- Six of these hold a delivery robot's sensor deck above the sheet-metal shoulder of its body.
- Datum: the shoulder's top face; the deck's underside is 85 mm above it.
- Shoulder: 2 mm sheet, with an M4 screw from below. Deck: 6 mm plate, with an M4 screw from above. Each screw reaches 8 mm into the post.
- The nearest camera housing is 8 mm from a post's axis.
- Load: someone leaning on the deck with 200 N sideways, shared by the six.
- All six must be equally long, or the deck is strained when it is screwed down.
- Open to rain.
- 180 a year.

Each post takes 33 N and bends in an S between its clamped ends: 33 N x 85 mm / 2 = 1.4 N m. A 10 mm round bar sees about 14 MPa, so strength is no concern. The diameter comes from the ends instead: it leaves 3 mm of metal round an M4 thread and a flat seat on the thin shoulder, and it clears the camera housing by 3 mm.

Bright 6061 bar needs no turning on the outside. It is faced to 85 mm at both ends in a lathe, which makes the six equal and their ends square, then drilled and tapped M4, 12 mm deep. The 8 mm of screw can't bottom there. Both ends are alike, so a post can't be fitted upside down. The edges have 0.3 mm chamfers, and bare 6061 stands up to rain.

The part in CadQuery (millimetres):

```python
"""Deck post."""

import cadquery as cq

ROOF = 960
CHAMFER = 90
SHOULDER_Z = ROOF - CHAMFER
DECK_Z = 955

DECK_POST_D, DECK_POST_TAP = 10, 12


def make_deck_post():
    return (
        cq.Workplane("XY")
        .circle(DECK_POST_D / 2)
        .extrude(DECK_Z - SHOULDER_Z)
        .edges("%CIRCLE")
        .chamfer(0.3)
        .faces(">Z")
        .workplane(origin=(0, 0, 0))
        .hole(4, DECK_POST_TAP)
        .faces("<Z")
        .workplane(origin=(0, 0, 0))
        .hole(4, DECK_POST_TAP)
    )


result = make_deck_post()
```
